Please design the back half of a one-handed remote for a rescue buoy. It must survive sun, salt water and being dropped.

Origin at the foot of the remote's back, y along it, z towards the thumb, in mm. The front half's outline has these corners and radii: (0, −4) R35, (±19.5, 5) R8, (±32.8, 142) R160, (±28, 178.5) R21, (0, 180.3) R120. Its rim is at z 14, with a sponge seal squeezed to 1.6 below it.

A 1.6 circuit board lies with its underside at z 12.4. Screws of 2.2 × 9.5, with 4.2 heads and sealing washers, pass from the back through the board at (±12, 30) and (±19.5, 163) into the front half.

A lithium cell, 34 × 52 × 6, lies at y 55 to 107 under a foam pad and must be replaceable. Thumb keys press on the board between y 69 and 105, with up to 20 N. 1,000 a year.

The palm side wants a smooth, light shell that stands sunlight, so this is an ASA injection moulding with 2 mm walls. The outer edge is rounded 6 mm for the hand, and the sides have 2° of draft.

The rim ends at z 12.4, which gives the seal its 1.6 mm. The four screw pillars end at the same height, so the board rests on them and the screws clamp board and both halves together. Each pillar is hollow from the back. The screw's head sinks in and bears on a 2 mm floor, where its washer seals.

Between the pillars the board would span 133 mm under the thumb. Two slim posts at (±20, 88) hold it up beside the keys, clear of the cell.

Short ribs 4 mm high stand round the cell with 0.2 mm of play. They locate it without glue, and the foam pad holds it down, so it lifts out for replacement. The mould parts at the rim.

CAD program (build123d, mm):

```python
"""Remote bottom."""

import math
from build123d import *

GASKET_GAP = 1.6
BOARD_T = 1.6
REMOTE_OUTLINE = [(0, -4, 35), (19.5, 5, 8), (32.8, 142, 160), (28, 178.5, 21), (0, 180.3, 120)]  # corners and their radii
REMOTE_SPLIT = 14
REMOTE_WALL = 2
REMOTE_SCREWS = [(-12, 30), (12, 30), (-19.5, 163), (19.5, 163)]
CELL_Y = 55
REMOTE_POSTS = [(-20, 88), (20, 88)]
CELL_RIB, CELL_PLAY, CELL_PAD = (8, 1.2, 4), 0.2, (24, 32, 6)
CELL_W = 34  # width
CELL_L = 52  # length with the protection board


def slope(angle):
    return math.tan(math.radians(angle))


def turned(*profile):
    """A solid of revolution about z through points (radius, z)."""
    with BuildPart() as solid:
        with BuildSketch(Plane.XZ):
            Polygon(*profile, align=None)
        revolve(axis=Axis.Z)
    return solid.part


def level(z):
    return Plane.XY.offset(z)


def remote_outline(grow=0.0):
    corners = REMOTE_OUTLINE + [(-x, y, r) for x, y, r in REMOTE_OUTLINE[-2:0:-1]]
    with BuildSketch() as outline:
        with BuildLine():
            arcs = []
            for before, (x, y, r), after in zip(corners[-1:] + corners, corners, corners[1:] + corners):
                into, away = Vector(x - before[0], y - before[1]).normalized(), Vector(after[0] - x, after[1] - y).normalized()
                run = r * slope(into.get_angle(away) / 2)
                arcs.append(TangentArc(Vector(x, y) - into * run, Vector(x, y) + away * run, tangent=into))
            for arc, following in zip(arcs, arcs[1:] + arcs):
                Line(arc @ 1, following @ 0)
        make_face()
        if grow:
            offset(amount=grow)
    return outline.sketch


def remote_half(t, z, height, edge):
    with BuildPart() as half:
        extrude(level(z) * remote_outline(-t), amount=height - math.copysign(t, height), taper=2)
        fillet(half.edges().group_by(Axis.Z)[-1 if height > 0 else 0], edge - t)
    return half.part


rim, seat = REMOTE_SPLIT - GASKET_GAP, REMOTE_SPLIT - BOARD_T
with BuildPart() as bottom:
    add(remote_half(0, rim, -rim, 6))
    add(remote_half(REMOTE_WALL, rim, -rim, 6), mode=Mode.SUBTRACT)
    with Locations(*REMOTE_SCREWS):
        add(turned((0, 1), (3.9, 1), (3.7, seat), (0, seat)))
        add(turned((0, 0), (2.5, 0), (2.35, seat - REMOTE_WALL), (1.25, seat - REMOTE_WALL), (1.25, seat), (0, seat)), mode=Mode.SUBTRACT)
    with Locations(*REMOTE_POSTS):  # under the keys
        add(turned((0, 1), (1.4, 1), (1.2, seat), (0, seat)))
    with BuildSketch(Pos(0, CELL_Y + CELL_L / 2, REMOTE_WALL)):  # ribs round the cell
        with GridLocations(CELL_W / 2, CELL_L + CELL_RIB[1] + 2 * CELL_PLAY, 2, 2):
            Rectangle(*CELL_RIB[:2])
        with GridLocations(CELL_W + CELL_RIB[1] + 2 * CELL_PLAY, CELL_PAD[1], 2, 2):
            Rectangle(*CELL_RIB[:2], rotation=90)
    extrude(amount=CELL_RIB[2], taper=1)

result = bottom.part
```
